A slide carries one steel ring, 19 x 10 x 3 mm, over 150 mm from a feed channel to a press punch, every 12 s at 300 mm/s. Places count from the waiting ring's centre, heights from the slideway's floor: the slideway is 26.2 wide, with its middle 3.5 away from the channel and a roof at 6.4; rings are blown in from the side over a floor at 3.0, through a mouth from 12 behind to 10 ahead, which must stay shut while the slide is away. At the far end a 9.9 mm pilot dips into the ring, down to 1.8; the cylinder's lug is held by two M4 screws 159 behind the ring, 14 apart about the slideway's middle, and 20 slides are needed a year.

The ring must drop into place by itself and then stay on the punch's axis. Its pocket is 19.3 across, with a floor at 2.4. The way in lies at 2.9, a 0.1 step down from the channel, so the ring slides on and falls 0.5 behind two horns of the sill. An 11 mm hole lets the pilot through.

The slide is 26 wide and 6 thick. Its channel-side edge runs 9.5 from the ring's centre, flush with the ring, so the next one waits outside instead of being dragged along.

Length comes from keeping the mouth shut. The body reaches 164 behind the pocket; after 150 of travel it still covers 14 behind the channel's middle, against the 12 needed.

It is milled from both sides in C45. Steel gives the two M4 screws sound threads in only 6 mm.

The part in build123d (millimetres):

```python
"""Tongue, the slide of the brief. The waiting ring's centre is at x = -268, y = 0, and the slideway's floor at z = 0; the punch lies toward +x and the channel toward +y."""

from functools import cache
from build123d import *

CENTRE = [(0, 0)]


def grid(dx, dy, x=0, y=0):
    """The corners of a rectangle about (x, y); two points if a side is 0."""
    return sorted({(x + i * dx / 2, y + j * dy / 2) for i in (-1, 1) for j in (-1, 1)})


def shifted(points, x=0, y=0):
    return [(u + x, v + y) for u, v in points]


LINE_Y = -220
RAM_X = -118
RING_D, RING_BORE, RING_T = 19, 10, 3  # the steel spacer ring that is pressed into the cup
DECK_H = 120
TRACK_T = 20
TRACK_TOP = DECK_H + TRACK_T
LANE_DEEP = RING_T + 0.4
TONGUE_STROKE = 150
TONGUE_W = 26
TONGUE_T = 6
CHANNEL_X = RAM_X - TONGUE_STROKE
TONGUE_Y = LINE_Y + RING_D / 2 - TONGUE_W / 2  # its edge runs flush with the ring in its pocket, so that the next ring stays in the channel
TONGUE_LOW = TRACK_TOP - 0.4 - TONGUE_T
POCKET_D, SILL_TOP, SILL_H = RING_D + 0.3, TRACK_TOP - LANE_DEEP - 0.1, 0.5  # the ring drops behind a sill, which keeps it on the punch's axis
LUG_X = -432
LUG_SCREWS = grid(0, 14, -427, TONGUE_Y)


def across(axis, level=0):
    """The sketch plane across an axis, at a level on it."""
    return {"x": Plane.YZ.offset(level), "y": Plane.XZ.offset(-level), "z": Plane.XY.offset(level)}[axis]


def block(x0, x1, y0, y1, z0, z1, mode=Mode.ADD):
    with Locations(((x0 + x1) / 2, (y0 + y1) / 2, (z0 + z1) / 2)):
        Box(abs(x1 - x0), abs(y1 - y0), abs(z1 - z0), mode=mode)


def slab(w, h, start, end, at=CENTRE, axis="z", radius=0, bevel=0, mode=Mode.ADD):
    """Rectangles with round or bevelled corners, extruded between two levels."""
    with BuildSketch(across(axis, (start + end) / 2)) as outline:
        with Locations(*at):
            Rectangle(w, h)
        if radius:
            fillet(outline.vertices(), radius)
        if bevel:
            chamfer(outline.vertices(), bevel)
    extrude(outline.sketch, amount=abs(end - start) / 2, both=True, mode=mode)


def pocket(w, h, start, end, at=CENTRE, axis="z", radius=0):
    slab(w, h, start, end, at, axis, radius, mode=Mode.SUBTRACT)


def boss(d, start, end, at=CENTRE, axis="z", mode=Mode.ADD):
    with Locations(*[across(axis, (start + end) / 2).location * Pos(u, v) for u, v in at]):
        Cylinder(d / 2, abs(end - start), mode=mode)


def holes(d, start, end, at=CENTRE, axis="z"):
    boss(d, start, end, at, axis, Mode.SUBTRACT)


@cache
def make_tongue():
    sill = SILL_TOP - TONGUE_LOW
    with BuildPart() as tongue:
        block(LUG_X, CHANNEL_X + 16, TONGUE_Y - LINE_Y - TONGUE_W / 2, TONGUE_Y - LINE_Y + TONGUE_W / 2, 0, TONGUE_T)
        pocket(POCKET_D, RING_D, sill, TONGUE_T, [(CHANNEL_X, RING_D / 2)])  # the way in, a step down from the channel
        holes(POCKET_D, sill - SILL_H, TONGUE_T, [(CHANNEL_X, 0)])
        pocket(RING_BORE, RING_D, sill - SILL_H, TONGUE_T, [(CHANNEL_X, RING_D / 2)])  # it leaves a horn of the sill at each side
        holes(11, 0, TONGUE_T, [(CHANNEL_X, 0)])
        holes(4, 0, TONGUE_T, shifted(LUG_SCREWS, 0, -LINE_Y))
    return tongue.part


result = make_tongue()
```
